On the side of a robot's forearm there is a round pocket with the elbow reducer's mounting screws and a cable bundle in it. It needs a lid. Take the pocket's axis and its outer face as datum.

- Pocket mouth: 172 mm bore, 5 mm deep, then 166 mm.
- Face round it: flat, 204 mm outside diameter.
- Four M5 threads, 12 mm deep, on a 186 mm circle, at 45° to the arm's length.
- A cable clamp inside comes within 10.5 mm of the face.
- The pocket is purged with air at up to 25 mbar. A little leakage is allowed.
- Outside: solvent, overspray and wiping down.
- The lid rides on a moving arm, so weight counts.
- It comes off when the elbow is taken apart.
- Yearly need: 300.

A plain round lid needs no pattern. I turn it from a sawn disc of 6061-T6, then drill it and paint its outside. The spigot and the back of the flange are masked and stay bare: a coat of some 0.06 mm would more than fill the spigot's 0.04 mm of play a side.

The flange is 200 mm across and 6 mm thick, just inside the 204 mm face. A spigot 4 mm long enters the pocket with 0.08 mm play on the diameter. It centres the lid and, with the flat flange, leaves purge air only a long narrow gap.

Behind the flange the middle is turned out to 156 mm diameter, which leaves a 4 mm floor. That saves weight and adds 2 mm of room over the cable clamp. The floor carries little: 2,500 Pa on the 172 mm mouth is 58 N, or 15 N for each screw.

The four 5.5 mm holes keep 4.2 mm of metal to the rim.

CAD program (CadQuery, mm):

```python
"""Lug cap."""

import cadquery as cq

CLEAR = {3: 3.4, 4: 4.5, 5: 5.5, 6: 6.6, 8: 9, 10: 11, 12: 13.5, 16: 17.5, 20: 22}  # ISO 273, medium

EDGE = 0.5
SLIP = 0.04
LUG_POCKET = 168

result = (
    cq.Workplane("XY")
    # flange
    .circle(200 / 2)
    .extrude(6)
    .faces("<Z or >Z")
    .edges()
    .chamfer(EDGE)
    # spigot
    .faces("<Z")
    .workplane()
    .circle((LUG_POCKET + 4 - 2 * SLIP) / 2)
    .extrude(4)
    # recess
    .faces("<Z")
    .workplane()
    .circle(156 / 2)
    .cutBlind(-6)
    .faces("<Z")
    .edges()
    .chamfer(EDGE)
    # cap screws
    .faces(">Z")
    .workplane()
    .polarArray(186 / 2, 45, 360, 4)
    .hole(CLEAR[5])
)
```
